Background: a battery holder must sit flat on the back plate of a small robot, but screw heads stand out there. This part goes between them.

Datum: x from the middle, z up from the floor. The back plate runs from z 38.5 to 109, and this part is glued to it.
- Screw heads, 5.6 across and 2.4 high: at x 0 and ±30, z 57, and at x 0, z 105. The middle two are driven with this part in place.
- Holder: 63 wide, from z 44 to 102, with M2.5 screws at x ±15.2, z 73. Their nuts lie in the back plate and pull against this part.
- Shelf under the holder: two tabs 12 x 2.5 at x ±15, z 42.75, passing through into the back plate.
- Cable tie, 2.5 x 1, at x 20, just under z 104.
- Load: holder and cells, 116 g.
- Yearly need: 1,000.

The heads are 2.4 mm high, so one layer of 2.5 mm MDF lifts the holder just clear of them. It is laser-cut, since it is all outline and holes. The clearance is only 0.1 mm, though, and the sheet's thickness varies by 0.2 mm either way: at 2.3 mm the heads would stand 0.1 mm proud, and the holder would not sit flat. So this part must be cut from sheet that measures at least 2.4 mm.

It is 50 mm wide. Its edges then stop 2.2 mm short of the outer screw heads, which sit under the overhanging sides of the holder. The two middle heads get 7 mm openings, wide enough to drive the screws through. The upper opening would leave only 0.5 mm of sheet above it, so it runs out through the top edge as a notch.

The holder's screws pass 2.7 mm holes. These are smaller than the nuts, so the nuts bear on this plate. The screws thus clamp the holder to this plate only, and the glue holds this plate to the back plate.

The shelf's tabs fit slots of 12.2 x 2.7 mm and set the pad's position, so it needs no other locating feature. The tie slot is 3 x 2 mm.

The part in CadQuery (millimetres):

```python
"""Holder pad. Lifts the cell holder over the screw heads on the back, and bears its nuts; the shelf's tabs set it.
Drawn flat: y is the height above the floor (z in the brief), and z is the sheet's thickness."""

import cadquery as cq

T = 2.5  # MDF sheet
FIT = 0.2  # a slot over its tab
TAB = 12
HIP_Z = 57
BELLY_LOW, BELLY_TOP, BELLY_R = 38.5, 109, 3
DECK_Z = 105
SHELF_Z = 41.5
SHELF_TABS = 30
HOLDER_L = 58
CELL_PITCH = 15.2
HOLDER_Z = SHELF_Z + T + HOLDER_L / 2
HOLDER_SCREWS = 2 * CELL_PITCH
HOLDER_HOLE = 2.7
PAD_W, PAD_NOTCH = 50, 7
TIE_X, TIE_Z, TIE_W, TIE_T = 20, 104, 2.5, 1  # grips the holder's wires against the back's upper edge


def holder_cuts():
    """Through back and pad: the slots of the shelf and of the cable tie"""
    return (
        cq.Workplane("XY")
        .pushPoints([(-SHELF_TABS / 2, SHELF_Z + T / 2), (SHELF_TABS / 2, SHELF_Z + T / 2)])
        .rect(TAB + FIT, T + FIT)
        .extrude(T)
        .pushPoints([(TIE_X, TIE_Z - TIE_T)])
        .rect(TIE_W + 0.5, 2 * TIE_T)
        .extrude(T)
    )


screw_holes = (
    cq.Workplane("XY")
    .pushPoints([(-HOLDER_SCREWS / 2, HOLDER_Z), (HOLDER_SCREWS / 2, HOLDER_Z)])
    .circle(HOLDER_HOLE / 2)
    .extrude(T)
)
notches = (
    cq.Workplane("XY")
    .pushPoints([(0, HIP_Z), (0, DECK_Z)])
    .circle(PAD_NOTCH / 2)
    .extrude(T)
    .pushPoints([(0, DECK_Z + PAD_NOTCH / 2)])
    .rect(PAD_NOTCH, PAD_NOTCH)
    .extrude(T)
)

pad = (
    cq.Workplane("XY", origin=(0, BELLY_LOW, 0))
    .box(PAD_W, BELLY_TOP - BELLY_LOW, T, centered=(True, False, False))
    .edges("|Z")
    .fillet(BELLY_R)
    .cut(screw_holes)
    .cut(notches)
    .cut(holder_cuts())
)

result = pad
```
